A toy's lifting gear runs against end stops and must slip there without harm. Design the disc that drives one 12-tooth pinion through a slipping clutch.

Along the shaft, from the inner face of the housing wall:
- the pinion offers a hexagon 4.24 mm across flats, from 0 to 3.1, narrowing by 0.6 degrees a side. Behind it, its round shank passes through a 5.1 mm hole in the wall. The disc must also keep the pinion from being drawn out.
- Facing the disc at 3.2 is a greased acetal piece, 9.6 mm in diameter, pressed on by a spring of 7 to 9 N. Its face can be shaped to match, and it can back off by 0.7 mm.
- The wall takes the spring's thrust while the disc turns.

Hold at least 20 mN m; slip below 35. After slipping it must seat again at any tooth of the pinion. Friction in grease is about 0.1. Yearly: 200,000.

Flat friction faces would hold about 9 N x 0.1 x 4 mm = 4 mN m, far too little. Ridges with sloping flanks do it. On a 35 degree ramp with a friction of 0.1, the side force is 0.86 of the spring's force. At a mean radius of 4 mm that gives 24 mN m with 7 N and 31 with 9 N, inside the limits.

There are twelve ridges, one to each pinion tooth, so every seat is alike. Each is 0.5 mm high, less than the 0.7 mm by which the other piece can back off, and 1.6 mm wide at its foot. They start at a radius of 3.3 mm, where a twelfth of the circle is 1.73 mm and they just fit side by side.

The disc is 9.6 mm across and injection moulded in PA6, which runs well against greased acetal. Its tapered hexagonal hole, 4.2 mm, is pressed on the pinion and so retains it. At the back only a raised ring of 6.8 mm touches the wall, which keeps the drag small.

The model, in CadQuery:

```python
"""Clutch disc. Pressed on a pinion inside the housing, whose wall takes the spring's thrust.

z runs toward that wall, whose inner face is at WORM_CASE_IN = 10.1; the ridges stand on the face at z = 7, which is 3.1 from the wall.
"""

import math
import cadquery as cq

DRAFT, LEAST_DRAFT = 1, 0.6
MOTOR_D = 20.1
MOTOR_PLAY = 0.1
PIVOT_PINION_TEETH = 12
WORM_CASE_IN = (MOTOR_D + MOTOR_PLAY) / 2
TUBE_HEX = 4.2
RIDGE_FOOT, RIDGE_H, RAMP, RIDGE_FROM = 1.6, 0.5, 35, 3.3
CLUTCH_D, DISC_Y, THRUST_RING_D, THRUST_RING_H = 9.6, 7, 6.8, 0.5


def lean(height, angle=DRAFT):
    return height * math.tan(math.radians(angle))


def ridges(height):
    """Across the face of a clutch disc, one to each tooth of its pinion."""
    foot, tip = RIDGE_FOOT / 2, RIDGE_FOOT / 2 - height / math.tan(math.radians(RAMP))
    rim = cq.Workplane("XY", origin=(0, 0, DISC_Y - height)).circle((CLUTCH_D - 0.1) / 2).extrude(height)
    ridge = (
        cq.Workplane("XZ", origin=(0, RIDGE_FROM + 1, 0))
        .polyline([(-foot, DISC_Y), (foot, DISC_Y), (tip, DISC_Y - height), (-tip, DISC_Y - height)])
        .close()
        .extrude(1, both=True)
        .intersect(rim)
    )
    return [ridge.rotate((0, 0, 0), (0, 0, 1), k * 360 / PIVOT_PINION_TEETH) for k in range(PIVOT_PINION_TEETH)]


back = WORM_CASE_IN - THRUST_RING_H
disc = (
    cq.Workplane("XZ")
    .polyline([
        (0, DISC_Y),
        (CLUTCH_D / 2, DISC_Y),
        (CLUTCH_D / 2 - lean(back - DISC_Y), back),
        (THRUST_RING_D / 2, back),
        (THRUST_RING_D / 2, WORM_CASE_IN),
        (0, WORM_CASE_IN),
    ])
    .close()
    .revolve(360, (0, 0, 0), (0, 1, 0))
)
for ridge in ridges(RIDGE_H):
    disc = disc.union(ridge)

result = (
    disc.copyWorkplane(cq.Workplane("XY", origin=(0, 0, WORM_CASE_IN)))
    .polygon(6, 2 * TUBE_HEX / math.sqrt(3))
    .cutBlind(DISC_Y - WORM_CASE_IN, taper=LEAST_DRAFT)
)
```
